Job: an open-topped screen round the 169 mm square, 200 °C liner of a hot plate, to keep hands off it and catch spills. Datum: centre of the screen's floor, underside, x rearward.

- Liner: underside at z 9, rim at z 49. The plate's face is at z 50, and work slides off it sideways.
- M4 studs at (±70, ±76) clamp the floor between spacers above, 10 mm across and 8 high, and standoffs below.
- Ceramic tubes, 14 mm, pass at (−42, 60), (0, 60), (42, 60), (−15, 12), (25, −8). All but the fourth carry 230 V leads. Each lies loose, held by a collar of one piece with it between floor and liner, 18 mm across and 7.2 high.
- The housing's window is 200 wide, from x −100 to 88. Its deck is at z 34 in front and falls to −1 at x 88.
- A shield leans from x −85, z 0 to x −100, z 21.

Room air must rise past the liner. Spills must drain outside, at y above 0, because the mains inlet is on the other side. Provide an earth point. 1,000 a year.

Solvent and heat call for stainless: 1 mm 304, laser-cut, nine bends, corners TIG-welded and polished.

At 194 mm square it leaves 3 mm to the window's sides and 11.5 mm of air round the liner. The walls end at z 49, 1 mm below the plate's face, with an 8 mm flange turned inwards. Its mitred opening is 178 mm, so a 4.5 mm gap lets the warm air out. That air enters slots of 34 x 5 mm low in the walls: in the sides below the deck, and in the rear wall, which stands clear of it.

The lower front edge is bevelled, 15 mm long and 21 high, and passes the leaning shield by about 2 mm.

The floor is a tray. The air slots start 4 mm above it, and two drain slots at x 91.5, between y 2 and 74, empty onto the deck behind the window. Holes of 15 mm pass the tubes, and a clinched M4 stud takes the earth lead.

The collars only lie on the level floor, so unsealed they would let a spill creep under them and through the 0.5 mm gap round the tubes, towards the 230 V leads. All five are therefore sealed to the floor at assembly with silicone, good for 250 °C. A 2 mm bead goes on each collar's ledge, which is 2 mm wide, before the floor closes over it. The collar has only 0.8 mm of play, so the bead is squeezed and fills it. The silicone stays elastic and doesn't clamp the tubes, but it must be cut and renewed whenever the screen comes off.

The part in FreeCAD (millimetres):

```python
"""Guard."""

import FreeCAD as App
import Part
from FreeCAD import Vector
from math import atan2, tan

T = 1
BEND = 2 * T  # outside radius; every bend has one thickness inside
SEAM = 0.2  # corner seams and reliefs as the brake leaves them for the welder
CLEAR = {3: 3.4, 4: 4.5}  # clearance holes
STUD_D = 4
FOOT_H = 10
TOP_Z = FOOT_H + 90
PLATE_T = 20
PILLAR_H = 20
SPACER_H = 8
RIM_DROP = 1  # liner and guard end below the working face, so that work slides off and lies flat
GUARD, GUARD_FLANGE, MITRE = 194, 8, 0.4
BEVEL_L, BEVEL_H = 15, 21  # the guard's lower front edge clears the leaning shield
FLUE, FLUE_PITCH, FLUE_H = (34, 5), 38, 7.5  # air enters the walls and rises between liner and guard
DRAIN, DRAIN_X = (34, 3), 91.5  # the guard's floor is a tray that empties outside, behind the window
PLATE_Z = TOP_Z - PLATE_T
LINER_Z = PLATE_Z - PILLAR_H - T
GUARD_Z = LINER_Z - SPACER_H - T
STUDS = [(x, y) for x in (-70, 70) for y in (-76, 76)]
HEATER_XS = (-42, 0, 42)
HEATER_L = 100
POCKET_W = 20
LEAD_Y = (HEATER_L + POCKET_W) / 2
POCKETS = [(x, LEAD_Y) for x in HEATER_XS]
PROBE_XY = (-15, 12)
CUTOUT_XY = (25, -8)
BUSHES = [*POCKETS, PROBE_XY, CUTOUT_XY]
BUSH_HOLE = 15  # at assembly the tubes' collars are sealed to the floor with silicone
GUARD_EARTH = (-62, 37)

# axis and angle that turn a profile from XY into the plane
XZ = (Vector(1, 0, 0), 90)
YZ = (Vector(1, 1, 1), 120)


def section(*corners, t=T):
    """Section of bent sheet from its outside corners, which turn left."""
    corners = [Vector(*corner) for corner in corners]
    legs = list(zip(corners, corners[1:]))
    ways = [(b - a).normalize() for a, b in legs]
    backs = [0, *[setback(a.getAngle(b), t) for a, b in zip(ways, ways[1:])], 0]
    paths, ends = [], []
    for depth in (0, t):  # outside, inside
        radius = 2 * t - depth
        flats = []
        for (a, b), way, at_a, at_b in zip(legs, ways, backs, backs[1:]):
            inward = Vector(-way.y, way.x, 0) * depth
            flats.append((a + way * at_a + inward, b - way * at_b + inward))
        path = [Part.LineSegment(*flats[0])]
        for before, after, way, corner in zip(flats, flats[1:], ways, corners[1:]):
            centre = before[1] + Vector(-way.y, way.x, 0) * radius
            middle = centre + (corner - centre).normalize() * radius
            path += [Part.Arc(before[1], middle, after[0]), Part.LineSegment(*after)]
        paths.append(path)
        ends.append((flats[0][0], flats[-1][1]))
    outside, inside = paths
    first_cut, last_cut = [Part.LineSegment(*cut_edge) for cut_edge in zip(*ends)]
    curves = [*outside, last_cut, *reversed(inside), first_cut]
    return Part.Face(Part.Wire([curve.toShape() for curve in curves]))


def setback(angle, t=T):
    """From a bend's outside corner to where the flat begins."""
    return 2 * t * tan(angle / 2)


def short_of(corner, start, by):
    """The point that lies so far before a corner, coming from start."""
    return Vector(*corner) + (Vector(*start) - Vector(*corner)).normalize() * by


def slot(length, width):
    """Slot along x, centred on the origin."""
    r = width / 2
    x = length / 2 - r
    curves = [
        Part.LineSegment(Vector(-x, -r, 0), Vector(x, -r, 0)),
        Part.Arc(Vector(x, -r, 0), Vector(x + r, 0, 0), Vector(x, r, 0)),
        Part.LineSegment(Vector(x, r, 0), Vector(-x, r, 0)),
        Part.Arc(Vector(-x, r, 0), Vector(-x - r, 0, 0), Vector(-x, -r, 0)),
    ]
    return Part.Face(Part.Wire([curve.toShape() for curve in curves]))


def extrude_both(profile, plane, amount):
    """Turn a profile into the plane and extrude it so far to each side."""
    solid = profile.translated(Vector(0, 0, -amount)).extrude(Vector(0, 0, 2 * amount))
    return solid.rotated(Vector(0, 0, 0), *plane)


half, lip, high = GUARD / 2, GUARD / 2 - GUARD_FLANGE, TOP_Z - RIM_DROP - GUARD_Z
knee, chin = (-half, BEVEL_H), (BEVEL_L - half, 0)
at_chin = setback(atan2(BEVEL_H, BEVEL_L))

# floor and side walls with their top flanges
tray = section((-lip, high), (-half, high), (-half, 0), (half, 0), (half, high), (lip, high))
guard = extrude_both(tray, YZ, half - BEND)
for y in (-half, half - T):  # the side walls cover the corners
    guard = guard.fuse(Part.makeBox(GUARD, T, high - 2 * BEND, Vector(-half, y, BEND)))
guard = guard.removeSplitter()

# bevel
corner = Part.Face(Part.makePolygon([Vector(-half, 0, 0), Vector(*chin), Vector(*knee), Vector(-half, 0, 0)]))
guard = guard.cut(extrude_both(corner, XZ, half))
guard = guard.cut(Part.makeBox(BEVEL_L + at_chin, GUARD, BEND, Vector(-half, -half, 0)))

# short folds, whose punch passes between the flanges
folds = section(short_of(chin, knee, 5), chin, (half, 0), (half, 5))
guard = guard.fuse(extrude_both(folds, XZ, lip - 1.5)).removeSplitter()

# front and rear top flanges
front_flange = section((-lip, high), (-half, high), (-half, high - 5))
rear_flange = section((half, high - 5), (half, high), (lip, high))
for flange in (front_flange, rear_flange):
    guard = guard.fuse(extrude_both(flange, XZ, half - BEND))
guard = guard.removeSplitter()

# front and rear walls
wall_y = half - T - SEAM
front = section((-half, high - BEND), knee, short_of(chin, knee, at_chin))
guard = guard.fuse(extrude_both(front, XZ, wall_y))
guard = guard.fuse(Part.makeBox(T, 2 * wall_y, high - 2 * BEND, Vector(half - T, -wall_y, BEND)))
guard = guard.removeSplitter()

# mitres
for angle in (45, -45):
    mitre = Part.makeBox(2 * GUARD, MITRE, BEND, Vector(-GUARD, -MITRE / 2, high - BEND))
    guard = guard.cut(mitre.rotated(Vector(0, 0, 0), Vector(0, 0, 1), angle))

for i in (-1.5, -0.5):  # in the sides, below the deck
    flue = slot(*FLUE).translated(Vector(i * FLUE_PITCH, FLUE_H, 0))
    guard = guard.cut(extrude_both(flue, XZ, half))
for i in (-1.5, -0.5, 0.5, 1.5):  # in the rear wall
    flue = slot(*FLUE).translated(Vector(i * FLUE_PITCH, FLUE_H, 0))
    guard = guard.cut(flue.extrude(Vector(0, 0, half)).rotated(Vector(0, 0, 0), *YZ))
for i in (0.5, 1.5):  # on the side away from the mains inlet
    drain = slot(*DRAIN).rotated(Vector(0, 0, 0), Vector(0, 0, 1), 90)
    drain = drain.translated(Vector(DRAIN_X, i * FLUE_PITCH, 0))
    guard = guard.cut(drain.extrude(Vector(0, 0, T)))
for places, d in ((STUDS, CLEAR[4]), (BUSHES, BUSH_HOLE), ([GUARD_EARTH], STUD_D)):
    for x, y in places:
        guard = guard.cut(Part.makeCylinder(d / 2, 3 * T, Vector(x, y, -T)))

result = guard.removeSplitter()
Part.show(result)
```
